- When a robot overruns at its base, a pin on the turning frame pushes this block along a pocket until it stops the arm.
- Datum: the pocket's floor (mm).
- Pocket in the iron base: 36.6 wide, 176 long and 16 deep, its corners 7 in radius. A plate 8 thick covers it, and its slot will be cut to suit the block.
- The pin is 38 in diameter, 205 from the arm's axis, and its tip is 31 above the floor. The pocket's centre line is 198 from that axis.
- The block travels 50 each way. The arm must stop about 3° past half a turn, in both directions.
- The pin yields at 42 to 61 kN; the block must survive that and be used again.
- It must slide after years of coolant and dust.
- 1,500 a year.

Three degrees at 205 mm is 11 mm. From 50 mm of travel, less 11 mm and the pin's 19 mm radius, 20 mm remains, so the upright dog is 40 mm long. It is 24 mm wide and 50 mm high, which overlaps the pin by 19 mm.

The pin pushes high and the pocket holds low, so the block wants to tip. A foot 76 mm long, 36 mm wide and 15.7 mm high stands under the cover plate, which holds it down. It has 0.3 mm of play on each side and above, enough to slide.

As the pin yields it leans, and bears on the dog's top edge, 34 mm above the foot. At 61 kN the dog bends where it leaves the foot: 61,000 × 34 / (24 × 40²/6) ≈ 325 MPa. Mild steel would yield, and so would normalised C45, at about 305 MPa in this thickness. Quenched and tempered C45 takes about 370 MPa, so the block must be made of that. The foot's flat end presses on the iron with about 190 MPa.

The block is milled from quenched and tempered flat bar in two set-ups, and zinc-plated so that it doesn't rust fast in its pocket.

CAD program (build123d, mm):

```python
"""Stop block."""

import math
from build123d import *

Z = Vector(0, 0, 1)
STOP_FLOOR_Z = 128
STOP_FACE_Z = 144
STOP_TOP_Z = 178
STOP_FOOT = (36, 76)
STOP_DOG = (24, 40)
STOP_FOOT_H = STOP_FACE_Z - STOP_FLOOR_Z - 0.3


def belt(circles, inset=0):
    """The outline round circles (u, v, radius), counter-clockwise; a negative radius is a hollow."""
    rounds = [(Vector(u, v), r - inset) for u, v, r in circles]
    if len(rounds) == 1:
        return Wire.make_circle(rounds[0][1], Plane(rounds[0][0]))
    normals = []
    for (a, ra), (b, rb) in zip(rounds, rounds[1:] + rounds):
        along, lean = (b - a).normalized(), (ra - rb) / (b - a).length
        normals.append(along * lean + along.cross(Z) * math.sqrt(1 - lean * lean))
    edges = []
    for k, ((a, ra), (b, rb)) in enumerate(zip(rounds, rounds[1:] + rounds)):
        before, after = normals[k - 1], normals[k]
        turn = math.degrees(math.atan2(before.cross(after).Z, before.dot(after))) % math.copysign(360, ra)
        edges.append(Edge.make_three_point_arc(a + before * ra, a + before.rotate(Axis.Z, turn / 2) * ra, a + after * ra))
        edges.append(Edge.make_line(a + after * ra, b + after * rb))
    return Wire(edges)


def rounded(corners):
    """The circles that round a polygon's corners (u, v, radius)."""
    if sum(a[0] * b[1] - b[0] * a[1] for a, b in zip(corners, corners[1:] + corners)) < 0:
        corners = corners[::-1]
    points, circles = [Vector(u, v) for u, v, _ in corners], []
    for before, here, after, (_, _, r) in zip(points[-1:] + points, points, points[1:] + points, corners):
        a, b = (before - here).normalized(), (after - here).normalized()
        centre = here + (a + b) * (r / abs(a.cross(b).Z))
        circles.append((centre.X, centre.Y, math.copysign(r, b.cross(a).Z)))
    return circles


def oblong(u0, u1, v0, v1, r):
    return rounded([(u0, v0, r), (u1, v0, r), (u1, v1, r), (u0, v1, r)])


def centred(size, r, u=0, v=0):
    return oblong(u - size[0] / 2, u + size[0] / 2, v - size[1] / 2, v + size[1] / 2, r)


def sketch(circles, plane=Plane.XY, inset=0):
    return plane * Face(belt(circles, inset))


with BuildPart() as part:
    extrude(sketch(centred(STOP_FOOT, 8)), STOP_FOOT_H)
    extrude(sketch(centred(STOP_DOG, 2)), STOP_TOP_Z - STOP_FLOOR_Z)

result = part.part
```
